Through the middle of a rotary module runs this tube, which must leave a passage of at least 5.5 mm and act as the bolt that clamps the gear's cup to the output hub with 6 kN. From the module's rear face, an 8 mm ball bearing sits at 1.5 to 6.5, and a cam with an 8 mm D-bore, flat 3.7 from the axis, must stop at 22.7; a motor shaft with an 8.6 mm bore spins around the tube from 23.6 to 57.7 at 6,000 rpm, and an 8 mm seal lip rubs at 60. A nut M9 x 0.5 lies at 61.2 to 64.2, then cup and hub up to 68, both bored 10 with a flat 4.6 from the axis, in line with the cam's, then a 15 mm recess, whose last 1 mm before 70.5 stays free; the output torque is 1.8 N·m, and 800 tubes are made a year.

Bolt, seal track and passage share very little radius. A 6.2 mm bore in a 7.98 mm tube leaves a wall of 0.89 and a gap of 0.31 to the spinning shaft. At 6 kN the relief beside the thread, the thinnest loaded section, sees 6,000 / 19.8 = 303 MPa, so the tube is 16MnCr5. The seal track is hardened and ground against wear at motor speed.

Diameters step down toward the rear: flange 14, neck 9.98, thread 9, shank 7.98. Hub, cup and nut can then all pass on from behind. The flange is 1.5 thick and ends 1 mm short of the gripper's face.

A flat on the neck keys cup and hub. A second flat runs from the rear end to 22.7, where its end is the cam's stop. The first millimetre of the shank is tapered to open the seal's lip during assembly. The lip then crosses the cam's flat, where sharp edges and the step 0.3 high at its end can cut the rubber. The flat's long edges and its rear edge are blunt, at 149° or more, and are polished round by 0.1, which takes off less than 0.004 and isn't drawn. The step's edge is rounded by 0.1 too, which still leaves the cam a stop 0.2 high. That stop is square and still faces the lip, so for assembly a smooth plastic sleeve with a wall of 0.1 and a closed, tapered nose must cover the tube from its rear end to just past 22.7. It clears the motor shaft's bore by 0.21 all round and is pulled off from behind before the cam goes on.

The model, in FreeCAD:

```python
"""Centre tube, built along +z from its rear end, which lies at 0.5 from the module's rear face. Both flats face -y."""

import FreeCAD as App
import Part
from FreeCAD import Vector

LENGTH = 70.5
LEAD = 0.4
FINE_BREAK = 0.2
SLIP = 0.02
BORE = 6.2  # clear through the module
QUENCH_R = 0.5  # inside corner of the hub's recess, which the flange clears
RECESS_D, RECESS_DEPTH, HUB_WEB = 15, 1, 1.5  # the recess stays free for a gripper's spigot
TUBE_D, TUBE_FLANGE_T, TUBE_MOUTH_D, TUBE_X = 8, 1.5, 8.4, 0.5
TUBE_SEAT_D, SEAT_FLAT_R = 10, 4.6
TUBE_M = 9
TUBE_RELIEF_L = 1
TUBE_NUT_T = 3
TUBE_LEAD_L = 1  # the taper that opens the lip of its seal
TUBE_L = LENGTH - RECESS_DEPTH - TUBE_X
FLAT_DEPTH = 0.3  # of the flat that clocks the cam, off the 8 mm bore's radius
CUP_BOSS_T = 2.3
CUP_BOSS_X = LENGTH - RECESS_DEPTH - TUBE_FLANGE_T - HUB_WEB
MAGNET_BORE = 16
CAM_X = 18.7
CAM_T = 4
STOP_EDGE_R = 0.1  # on the step that stops the cam, for the lip of the seal


def half_section(points):
    """A turned piece's half section through (radius, z) points."""
    corners = [Vector(r, 0, z) for r, z in points]
    return Part.Face(Part.makePolygon(corners + corners[:1]))


def rounded_shank(start, edge_r):
    """A piece of shank from z = start on, its rear edge rounded. At the full 8 mm it lies just outside the tube, for a clean cut."""
    shank = Part.makeCylinder(TUBE_D / 2, 1, Vector(0, 0, start))
    rear_edge = [e for e in shank.Edges if e.CenterOfMass.z < start + 0.25]
    return shank.makeFillet(edge_r, rear_edge)


def flat_cutter(flat, start, end, edge_r=0):
    """What is milled off a shaft at y = flat, from z = start to end. The edge of the step at its end may be rounded."""
    cutter = Part.makeBox(MAGNET_BORE, 1, end + 2 * edge_r - start, Vector(-MAGNET_BORE / 2, flat - 1, start))
    if edge_r:
        cutter = cutter.cut(rounded_shank(end, edge_r))
    return cutter


TUBE_R, TUBE_SEAT_R, TUBE_FLANGE_R = (TUBE_D - SLIP) / 2, (TUBE_SEAT_D - SLIP) / 2, RECESS_D / 2 - QUENCH_R
TUBE_NUT_X = CUP_BOSS_X - CUP_BOSS_T - TUBE_NUT_T
TUBE_THREAD_Z, TUBE_RELIEF_Z = TUBE_NUT_X - FINE_BREAK - TUBE_X, TUBE_NUT_X + TUBE_NUT_T - TUBE_X
TUBE_SEAT_Z, TUBE_FLANGE_Z = TUBE_RELIEF_Z + TUBE_RELIEF_L, TUBE_L - TUBE_FLANGE_T
TUBE_SHANK = [(TUBE_R - LEAD, 0), (TUBE_R, TUBE_LEAD_L), (TUBE_R, TUBE_THREAD_Z)]
TUBE_THREAD = [(TUBE_M / 2, TUBE_THREAD_Z + TUBE_M / 2 - TUBE_R), (TUBE_M / 2, TUBE_RELIEF_Z)]
TUBE_RELIEF = [(TUBE_R, TUBE_RELIEF_Z), (TUBE_R, TUBE_SEAT_Z)]
TUBE_HEAD = [(TUBE_SEAT_R - FINE_BREAK, TUBE_SEAT_Z), (TUBE_SEAT_R, TUBE_SEAT_Z + FINE_BREAK), (TUBE_SEAT_R, TUBE_FLANGE_Z), (TUBE_FLANGE_R, TUBE_FLANGE_Z), (TUBE_FLANGE_R, TUBE_L)]
TUBE_BORE = [(TUBE_MOUTH_D / 2, TUBE_L), (BORE / 2, TUBE_L - (TUBE_MOUTH_D - BORE) / 2), (BORE / 2, 0)]
CAM_FLAT_R = TUBE_D / 2 - FLAT_DEPTH
# The cam's flat comes first; its long edges and its rear edge are polished round by 0.1
TUBE_FLATS = [(SLIP / 2 - CAM_FLAT_R, 0, CAM_X + CAM_T - TUBE_X, STOP_EDGE_R), (SLIP / 2 - SEAT_FLAT_R, TUBE_SEAT_Z, TUBE_FLANGE_Z)]

section = half_section([*TUBE_SHANK, *TUBE_THREAD, *TUBE_RELIEF, *TUBE_HEAD, *TUBE_BORE])
tube = section.revolve(Vector(0, 0, 0), Vector(0, 0, 1), 360)
for flat in TUBE_FLATS:
    tube = tube.cut(flat_cutter(*flat))

result = tube
Part.show(result)
```
